Three sputter guns hang through the lid of our vacuum coater. Each slides on a 19.05 mm stem through an O-ring gland, so that its depth can be set. We need the nut that closes this gland.

Take the end of the welded stainless port as zero. The port has an outside thread M30 × 1, 10 mm long. A loose ferrule, 19.3 mm inside and 23.9 mm outside, stands 4 mm out of it when the seal is squeezed as it should be. A collar about 36 mm across rests on the nut and carries the gun: roughly 15 N of weight, and 0.1 × 285 = 29 N from the air. Keep that seat within 10 mm of the port's end, to save travel.

The nut also passes up to 9 A between gun and lid. A 25 mm sleeve turns parallel to the stem, 50 mm away. The nut works in room air and is turned with a spanner. We build 120 a year.

The nut has to push the ferrule onto the seal, carry the collar and conduct. I turn it from brass bar: brass runs on the fine stainless thread without seizing, as stainless on stainless may, and it carries the 9 A easily.

It is a cup 36 mm across and 17 mm high with a 4 mm floor. The floor's hole is 19.5 mm, which leaves 0.2 mm round the stem and still covers 2.2 mm of the ferrule's ring. With the ferrule standing 4 mm out, the collar's seat comes 8 mm above the port.

The skirt is 13 mm deep, so 13 − 4 = 9 mm of it is on the port, nine turns. The thread stops 2 mm short of the floor, where the port never reaches.

Two milled flats, 34 mm apart, take the spanner and leave 2 mm of wall over the 30 mm thread. The outer edges are chamfered 0.8 mm.

The model, in CadQuery:

```python
"""Gland nut. z runs up the stem's axis; the port's end, zero in the brief, lies at z = 276."""

import cadquery as cq

STEM_D = 19.05
GUN_PORT_D = 30
NUT_TOP = 284

result = (
    cq.Workplane("XY", origin=(0, 0, NUT_TOP - 17))
    .circle(36 / 2)
    .extrude(17)
    .edges("%CIRCLE")
    .chamfer(0.8)
    .faces(">Z")
    .workplane()
    .pushPoints([(0, -19), (0, 19)])
    .rect(20, 4)
    .cutThruAll()
    .faces("<Z")
    .workplane()
    .hole(GUN_PORT_D, 17 - 4)
    .faces(">Z")
    .workplane()
    .hole(STEM_D + 0.45)
)
```
